A brushless motor has to be mounted on the open rear end of a plastic tail cone, 36 mm across with a 1 mm wall. Looking along the axis, angles start from starboard.

The motor's base takes M3×5 screws in threads 3.5 deep, on a cross 16 mm wide and 19 high. The cone has M2 threads at radius 16.3, at 45°, 135°, 225° and 315°. Three motor leads in 5 mm sleeves come through at radius 10.8, at 45°, 225° and 315°. Cooling air has to pass from the cone to the motor. The propeller pushes forward with about 10 N and reacts with 0.13 N·m; motor and propeller weigh some 70 g and see 5 g. The motor runs hot, and rain gets in. 60 a year.

All features lie in one plane, so this is a flat disc: laser-cut from 6061, deburred and anodised against the rain. Aluminium also spreads the motor's heat, which the plastic cone shouldn't take.

The thickness follows from the screws. At 2 mm, an M3×5 enters the motor by 3 mm, inside its 3.5 mm threads; a 1 mm plate would let it bottom. The load is mild: thrust presses the plate onto the cone, and 0.13 N·m puts only 2 N on each M2 screw.

The disc is 38 across, so it covers the cone's end. Four holes of 5.1 sit at the leads' radius, equally spaced; three take the sleeves and the fourth passes air. Four curved slots, 3 wide at radius 15, add to that. They lie between the M2 screws, where the material isn't needed, and inside the cone's wall. There is a 7 mm hole in the centre.

CAD program (build123d, mm):

```python
"""Motor plate."""

from build123d import *

CLEAR = {2: 2.4, 2.5: 2.9, 3: 3.4}  # holes for screws
PLATE_D = 38
PLATE_T = 2
PLATE_SCREW_R = 16.3
PLATE_HOLE = 7
PHASE_R = 10.8
LEAD_SLEEVE, PLATE_VENT = (5, 3, 8.5), (15, 3, 40)
MOTOR_HOLES = ((8, 0), (-8, 0), (0, 9.5), (0, -9.5))  # M3 on the 16 x 19 cross of 22xx motors
CUT = Mode.SUBTRACT

with BuildPart() as plate:
    with BuildSketch():
        Circle(PLATE_D / 2)
        Circle(PLATE_HOLE / 2, mode=CUT)
        with Locations(*MOTOR_HOLES):
            Circle(CLEAR[3] / 2, mode=CUT)
        with PolarLocations(PLATE_SCREW_R, 4, 45):
            Circle(CLEAR[2] / 2, mode=CUT)
        with PolarLocations(PHASE_R, 4, 45):  # for the leads and cooling air
            Circle(LEAD_SLEEVE[0] / 2 + 0.05, mode=CUT)
        with PolarLocations(0, 4, -PLATE_VENT[2] / 2):
            SlotArc(Edge.make_circle(PLATE_VENT[0], start_angle=0, end_angle=PLATE_VENT[2]), PLATE_VENT[1], mode=CUT)
    extrude(amount=PLATE_T)

result = plate.part
```
